Lead engineer's note: housing for the gear that turns a robot's tool flange. Depths run down from its joint with the wrist.

- Wrist: 96 mm face, eight M3 threads on 87, a 4 mm dowel at radius 43.5.
- Gear: flange 79 × 10, seated at 12; body 63 mm, output face at 39. Eight M4 screws on 71, in pairs 12 degrees either side of the axes, come from above.
- Motor adapter: 79 mm, lies on the gear's flange and stands up into the wrist.
- Tool flange: 50 mm hub, running in a 50 × 62 × 7 seal; its back is at 53. An 8 mm setting pin comes through it at radius 40.
- The fork around the wrist is 100 mm wide inside.

Worst load is 20 kg at 1.9 g, 167 mm below the joint: 62 N m. Wet grinding dust outside, grease inside. 300 a year.

Everything but the screw holes is round, so I turn it from 6061 bar, drill it from both ends and paint it.

It has two diameters. The upper cuff is 96 mm and 24 deep, and takes all the load: the gear sits 12 mm down in a 79 mm bore, screwed to the floor there. The same bore receives the first 2 mm of the adapter, which lines the housing up with the wrist. Eight M3 screws hold the cuff. At 62 N m the most loaded one sees about 4 × 62 / (8 × 0.087) = 356 N.

Below the cuff is a 70 mm neck that carries only the seal, so a wall of 3.5 to 4 mm is enough. It ends at 51, 2 mm short of the tool flange. A lip of 56 mm bore stops the seal from being pressed in too far.

The M3 heads are sunk 3.5 mm. A blind 8 mm hole in the cuff's underside takes the setting pin.

The cuff's joint with the wrist needs sealant. Wet dust can creep in under the M3 heads, and between each M3 hole and the bore's chamfer there is only 1.8 mm of flat metal to keep it out and the grease in. That is not enough when dry, and too narrow for an O-ring's groove. So I keep paint off the cuff's top face and have anaerobic flange sealant spread thinly over all of it at assembly. This fills the joint but still lets metal meet metal, so the screws keep their grip. I ask the wrist's designer to leave the face above it unpainted too.

The model, in FreeCAD:

```python
"""J6 housing."""

import math
import FreeCAD as App
import Part
from FreeCAD import Vector

EDGE = 0.5
PITCH = {3: 0.5, 4: 0.7, 5: 0.8, 6: 1, 8: 1.25, 10: 1.5, 12: 1.75, 20: 2.5}
TAP_DRILL = {3: 2.5, 4: 3.3, 5: 4.2, 6: 5, 8: 6.8, 10: 8.5, 12: 10.2, 20: 17.5}
CLEARANCE = {3: 3.4, 4: 4.5, 5: 5.5, 6: 6.6, 8: 9, 10: 11, 12: 13.5, 20: 22}
COUNTERBORE = {3: 6, 4: 8, 5: 9.5, 6: 11}
WRIST_DOWEL = (4, 10)


def polar(radius, angle):
    return radius * math.cos(math.radians(angle)), radius * math.sin(math.radians(angle))


def circle(pcd, count, start=0.5):
    """A bolt circle that starts half a pitch off its first axis."""
    return [polar(pcd / 2, (k + start) * 360 / count) for k in range(count)]


def pairs(pcd, spread, first=0):
    """Four pairs of holes on a circle, each pair spread about its quarter's line."""
    return [polar(pcd / 2, first + 90 * k + side * spread) for k in range(4) for side in (-1, 1)]


SNOUT_D, SNOUT_Z, CUFF_Z, NECK_D, NECK_Z = 96, -80, -104, 70, -131
CUFF_BOLTS, CUFF_DOWEL = circle(87, 8), [(0, 43.5)]
J6_FACE = -119
J6_SEAT = -92
J6_FLANGE = (79, 10)
J6_BODY_D = 63
J6_CASE_BOLTS = pairs(71, 12)
J6_SEAL = (50, 62, 7)
TOOL_PIN = [(40, 0)]
TOOL_PIN_D = 8
WAYS = {"+Z": Vector(0, 0, 1), "-Z": Vector(0, 0, -1)}


def broken(profile, edge=EDGE):
    """A closed profile of (diameter, z), anticlockwise, with its outside corners chamfered."""
    out = []
    for k, (d, z) in enumerate(profile):
        here = Vector(d / 2, z, 0)
        before, after = ((Vector(p[0] / 2, p[1], 0) - here).normalize() for p in (profile[k - 1], profile[(k + 1) % len(profile)]))
        if after.cross(before).z > 0.9:
            out += [(2 * p.x, p.y) for p in (here + before * edge, here + after * edge)]
        else:
            out.append((d, z))
    return out


def section(profile, edge=EDGE):
    """The half section of a turned piece."""
    points = [Vector(d / 2, 0, z) for d, z in broken(profile, edge)]
    return Part.Face(Part.makePolygon(points + points[:1]))


def sink_holes(way, level, at, d, depth):
    """Cylinders that go from the side way into the face at level."""
    return [Part.makeCylinder(d / 2, depth, Vector(x, y, level), WAYS[way] * -1) for x, y in at]


def tapped(way, level, at, m, depth):
    return sink_holes(way, level, at, m, depth) + sink_holes(way, level, at, TAP_DRILL[m], depth + 2.5 * PITCH[m])


def clear(way, level, at, m, depth, sink):
    return sink_holes(way, level, at, CLEARANCE[m], depth) + sink_holes(way, level, at, COUNTERBORE[m], sink)


def reamed(way, level, at, depth, d):
    return sink_holes(way, level, at, d, depth) + sink_holes(way, level, at, round(d - 0.2, 1), depth + 1)


CUFF_L, HOUSING_L, HOUSING_SEAT, CUFF_SINK = SNOUT_Z - CUFF_Z, SNOUT_Z - NECK_Z, J6_SEAT - SNOUT_Z, 3.5
HOUSING_LIP = (J6_FACE - SNOUT_Z + 2, J6_SEAL[2] - HOUSING_L)
# The cuff's top face, z = 0, is left unpainted, and takes flange sealant all over at assembly.
J6_HOUSING = [(J6_SEAL[1], -HOUSING_L), (NECK_D, -HOUSING_L), (NECK_D, -CUFF_L), (SNOUT_D, -CUFF_L), (SNOUT_D, 0), (J6_FLANGE[0], 0), (J6_FLANGE[0], HOUSING_SEAT), (J6_BODY_D, HOUSING_SEAT),
              (J6_BODY_D, HOUSING_LIP[0]), (J6_SEAL[0] + 6, HOUSING_LIP[0]), (J6_SEAL[0] + 6, HOUSING_LIP[1]), (J6_SEAL[1], HOUSING_LIP[1])]
J6_HOUSING_HOLES = {
    "case screws": tapped("+Z", HOUSING_SEAT, J6_CASE_BOLTS, 4, 7.5),
    "cuff screws": clear("-Z", -CUFF_L, CUFF_BOLTS, 3, CUFF_L, CUFF_SINK),
    "cuff dowel": reamed("+Z", 0, CUFF_DOWEL, WRIST_DOWEL[1] / 2 + 0.5, WRIST_DOWEL[0]),
    "zero hole": reamed("-Z", -CUFF_L, TOOL_PIN, 6, TOOL_PIN_D),
}

part = section(J6_HOUSING).revolve(Vector(0, 0, 0), Vector(0, 0, 1), 360)
for holes in J6_HOUSING_HOLES.values():
    part = part.cut(holes)

result = part.removeSplitter()
Part.show(result)
```
